A robot's turntable rotates ±180° on its base, and this fixed tube leads seven cables of 5 to 16 mm up through the joint while keeping the joint's grease away from them. Heights are from the underside of the base's deck, which is 18 mm thick with a 64 mm bore and four M5 threads from below on an 82 mm circle; a gasket there sets to 1.25 mm. The parts turning round the tube leave a 68 mm bore up to 128 mm, a lip seal for a 60 mm shaft sits at 130 to 138 mm, and the turntable's 64 mm hole ends at 147 mm. A plastic liner, 50.7 mm outside and 76 mm long, is bonded into each end. The tube carries only cable friction and seal drag. We need 400 a year.

The lip seal needs a round, smooth steel surface, so the tube is turned from C45. Its 60 mm outside matches the seal and leaves at least 2 mm to the turning parts. The 50.8 mm bore takes the liners with room for adhesive and leaves a 4.6 mm wall.

A 96 mm flange, 6 mm thick, closes on the gasket and takes four M5 screws from below. Above it, a 63.96 mm spigot centres the tube in the deck's bore with 0.04 mm of play, so the seal runs true. The spigot ends inside the deck, and only the 60 mm diameter goes on upward.

The tube is 156 mm long over its flange. Its top stands about 149 mm above the deck's underside, just past the turntable's face, so grease that passes the seal doesn't run straight in among the cables. This end enters the seal, so it has a smooth lead-in cone from 60 down to 56 mm, 3.5 mm long (30° to the axis). A 0.5 mm chamfer alone is too little: the lip is narrower than its 59 mm edge until it is stretched, so it can catch there, fold over and let grease through. The cone starts about 145 mm up, clear of the seal, and leaves a 2.6 mm wall at the tube's end. The upper liner is bonded in from above, once the tube is through the seal: its 58 mm rim lies on the tube's end and stands 1 mm past the cone all round, and that square edge could catch the lip if the tube were drawn back. Before the tube is drawn for service, that liner is therefore cut out, and a new one is bonded in afterwards.

CAD program (build123d, mm):

```python
"""Cable tube. z points up from the flange's upper face, which lies 1.25 mm (the set gasket) below the deck's underside."""

import math
from collections import namedtuple
from build123d import *

PITCH = {3: 0.5, 4: 0.7, 5: 0.8, 6: 1, 8: 1.25, 10: 1.5, 12: 1.75, 16: 2}
TAP_DRILL = {3: 2.5, 4: 3.3, 5: 4.2, 6: 5, 8: 6.8, 10: 8.5, 12: 10.2}
CLEARANCE = {3: 3.4, 4: 4.5, 5: 5.5, 6: 6.6, 8: 9, 10: 11, 12: 13.5, 16: 17.5}
COUNTERBORE = {3: 6.5, 4: 8, 5: 10, 6: 11, 8: 15}
KEY = {3: (3, 1.8), 4: (4, 2.5), 6: (6, 3.5), 8: (7, 4)}  # DIN 6885, by width: height, depth in the shaft
SLIP = 0.04
LEAD_IN = 0.5
BACKLASH = 0.1
Holes = namedtuple("Holes", "face points kind size depth sunk fine", defaults=[0, 0])  # kind: tap, through tap, clear, drill, ream; fine: the pitch of a fine thread
Bore = namedtuple("Bore", "face steps")  # steps: (diameter, depth), narrowing
Flat = namedtuple("Flat", "face shape height")  # clears a circle or an outline down to the face
Undercut = namedtuple("Undercut", "face inner outer height")  # clears the back of a flange
Turned = namedtuple("Turned", "start outer inner", defaults=[()])  # lands: (diameter, up to z); a cone: (from, to, up to z)


def up(z, x=0, y=0):
    return Plane((x, y, z), (1, 0, 0), (0, 0, 1))


def down(z, x=0, y=0):
    return Plane((x, y, z), (1, 0, 0), (0, 0, -1))


def fore(x, y=0, z=0):
    return Plane((x, y, z), (0, 1, 0), (1, 0, 0))


def polar(radius, angle):
    return radius * math.cos(math.radians(angle)), radius * math.sin(math.radians(angle))


def ring(circle, count, start=None):
    """Evenly spaced points on a bolt circle; without a start they straddle the x axis."""
    return [polar(circle / 2, (180 / count if start is None else start) + 360 * k / count) for k in range(count)]


def oblong(x0, y0, x1, y1, radius=0):
    return [(x0, y0, radius), (x1, y0, radius), (x1, y1, radius), (x0, y1, radius)]


def flipped(points):
    """The same points, seen from the other side."""
    return [(x, -y, *r) for x, y, *r in points]


DECK_UNDER = 163
TUBE_D, TUBE_BORE, TUBE_SEAT, TUBE_FLANGE, TUBE_TOP = 60, 50.8, 64, 96, 312  # cable tube
TUBE_POINTS = ring(82, 4)
TUBE_LEAD = (56, 3.5)  # the smooth cone that leads the top end into the lip seal: diameter at its end, length
CABLE_TUBE = Turned(-6, [(TUBE_FLANGE, 0), (TUBE_SEAT - SLIP, 16), (TUBE_D, TUBE_TOP - DECK_UNDER + 1 - TUBE_LEAD[1]), (TUBE_D, TUBE_LEAD[0], TUBE_TOP - DECK_UNDER + 1)],
                    [(TUBE_BORE, TUBE_TOP - DECK_UNDER + 1)])
TUBE_HOLES = Holes(down(-6), TUBE_POINTS, "clear", 5, 6)


def outline(points, plane=Plane.XY):
    """A polygon; a point's third number rounds that corner."""
    turn = sum(a[0] * b[1] - b[0] * a[1] for a, b in zip(points, [*points[1:], points[0]]))
    with BuildSketch() as sketch:
        Polygon(*[p[:2] for p in (points if turn > 0 else points[::-1])], align=None)
        for x, y, *radius in points:
            if any(radius):
                fillet(sketch.vertices().sort_by_distance((x, y, 0))[0], radius[0])
    return plane * sketch.sketch.face()


def disc(diameter, plane=Plane.XY):
    return Face(Wire.make_circle(diameter / 2, plane))


def spin(points, plane=Plane.XY, mode=Mode.ADD):
    """Revolves a half section (radius, height) about the plane's z axis."""
    section = outline(points, Plane(plane.origin, plane.x_dir, -plane.y_dir))
    revolve(section, Axis(plane.origin, plane.z_dir), mode=mode)


def edge_break(step):
    """A shoulder keeps a flat as wide as the tool's nose; a lower step is all chamfer."""
    return min(LEAD_IN, step - 0.45) if step > 0.6 else step


def contour(piece, side):
    """The (radius, z) points along a turned piece's outside (side 1) or bore (side -1), with each outer corner broken."""
    points, z = [], piece.start
    for *diameters, end in piece.outer if side > 0 else piece.inner:
        for point in ((diameters[0] / 2, z), (diameters[-1] / 2, end)):
            if point not in points:
                points.append(point)
        z = end
    blind = z < piece.outer[-1][-1]
    path, broken = [(points[0][0] - 9 * side, piece.start), *points, (0 if blind else points[-1][0] - 9 * side, z)], []
    for (ra, za), (r, z), (rb, zb) in zip(path, path[1:], path[2:]):
        if side < 0 and r <= 4.5:  # a drilled hole
            broken.append((r, z))
        elif za == z and rb == r and (r - ra) * side > 0:
            edge = edge_break(abs(r - ra))
            broken += [(r - side * edge, z), (r, z + edge)]
        elif zb == z and ra == r and (r - rb) * side > 0:
            edge = edge_break(abs(r - rb))
            broken += [(r, z - edge), (r - side * edge, z)]
        else:
            broken.append((r, z))
    return list(dict.fromkeys((round(r, 4), round(z, 4)) for r, z in broken))


def turn(piece):
    outside = contour(piece, 1)
    bore = contour(piece, -1) if piece.inner else [(0, piece.start)]
    back = [(0, outside[-1][1]), (0, bore[-1][1])] if bore[-1][1] < outside[-1][1] else []
    spin([*outside, *dict.fromkeys([*back, *bore[::-1]])])


def drilled_depth(holes):
    """How far a hole's full diameter goes: a blind one is drilled on under its tap or reamer."""
    return holes.depth + {"tap": 2 * PITCH.get(holes.size, 0), "ream": 1}.get(holes.kind, 0)


def drill_size(holes):
    if holes.kind == "ream":
        return round(holes.size) - 0.2
    if holes.fine:
        return holes.size - holes.fine
    return {"tap": TAP_DRILL, "through tap": TAP_DRILL, "clear": CLEARANCE}.get(holes.kind, {}).get(holes.size, holes.size)


def cutters(feature):
    """The room that a machined feature takes."""
    with BuildPart() as room:
        if isinstance(feature, Flat):
            extrude(outline(feature.shape) if isinstance(feature.shape, list) else disc(feature.shape), feature.height)
        elif isinstance(feature, Undercut):
            spin(oblong(feature.inner / 2, 0, feature.outer / 2, feature.height))
        elif isinstance(feature, Bore):
            mouth, top = feature.steps[0][0] / 2, -LEAD_IN
            points = [(0, 0), (mouth + LEAD_IN, 0)]
            for diameter, depth in feature.steps:
                points += [(diameter / 2, top), (diameter / 2, -depth)]
                top = -depth
            spin([*points, (0, top)])
        else:
            r, bottom = drill_size(feature) / 2, drilled_depth(feature)
            wide = r if feature.kind in ("clear", "drill") else feature.size / 2
            sunk = [(COUNTERBORE[feature.size] / 2, 0), (COUNTERBORE[feature.size] / 2, -feature.sunk)] if feature.sunk else []
            if feature.kind in ("tap", "ream"):
                end = [(wide, -feature.depth), (r, -feature.depth), (r, -bottom), (0, -bottom - 0.6 * r)]
            else:
                end = [(wide, -bottom), (0, -bottom - 0.6 * r * (feature.kind == "drill"))]
            spin([(0, 0), *sunk, (wide, -feature.sunk), *end])
    return [feature.face.location * Pos(*point) * room.part.solid() for point in (feature.points if isinstance(feature, Holes) else [(0, 0)])]


def machine(*features):
    """Cuts the features of one set-up."""
    if features:
        add([room for feature in features for room in cutters(feature)], mode=Mode.SUBTRACT)


def half_gap(module, teeth, radius):
    """Half the angle of an involute tooth gap at that radius, in radians."""
    pitch, pressure = module * teeth / 2, math.radians(20)
    angle = math.acos(min(1, pitch * math.cos(pressure) / radius))
    return (math.pi * module + BACKLASH) / (4 * pitch) - math.tan(pressure) + pressure + math.tan(angle) - angle


def hob(gear):
    """Cuts a spur gear's gaps; a tooth stands on +x."""
    m, pitch = gear.module, gear.module * gear.teeth / 2
    form = max(pitch - m, pitch * math.cos(math.radians(20)))
    flank = [polar(r, math.degrees(half_gap(m, gear.teeth, r))) for r in (form, pitch + 0.1 * m, pitch + 1.1 * m)]
    root = (pitch - 1.25 * m, 0.75 * flank[0][1])
    with BuildSketch() as gap:
        with BuildLine():
            ThreePointArc(*flank)
            ThreePointArc(*flipped(flank))
            Polyline(flank[0], root, *flipped([root, flank[0]]))
            Line(flank[2], *flipped(flank[2:]))
        make_face()
    prism = Solid.extrude(gap.sketch.face(), (0, 0, gear.end - gear.start))
    add([Pos(0, 0, gear.start) * Rot(0, 0, 360 * (k + 0.5) / gear.teeth) * prism for k in range(gear.teeth)], mode=Mode.SUBTRACT)


def keyway_top(way):
    height, depth = KEY[way.width]
    return way.shaft / 2 - depth + height + 0.2


def broach(way):
    """A hub's keyway, on +x."""
    extrude(outline(oblong(0, -way.width / 2, keyway_top(way), way.width / 2), up(way.start)), way.end - way.start, mode=Mode.SUBTRACT)


def key_seat(way):
    return fore(way.shaft / 2 - KEY[way.width][1], 0, (way.start + way.end) / 2)


def key_shape(width, length, plane=Plane.XY):
    with BuildSketch() as sketch:
        SlotOverall(length, width, rotation=90)
    return plane * sketch.sketch.face()


def sink_key(way, mode):
    """A round-ended key on a shaft's +x side, or its seat."""
    extrude(key_shape(way.width, way.end - way.start, key_seat(way)), KEY[way.width][0], mode=mode)


def turned(piece, *features, teeth=None, keyway=None, key_seats=()):
    with BuildPart() as part:
        turn(piece)
        machine(*features)
        if keyway:
            broach(keyway)
        if teeth:
            hob(teeth)
        for way in key_seats:
            sink_key(way, Mode.SUBTRACT)
    return part.part


result = turned(CABLE_TUBE, TUBE_HOLES)
```
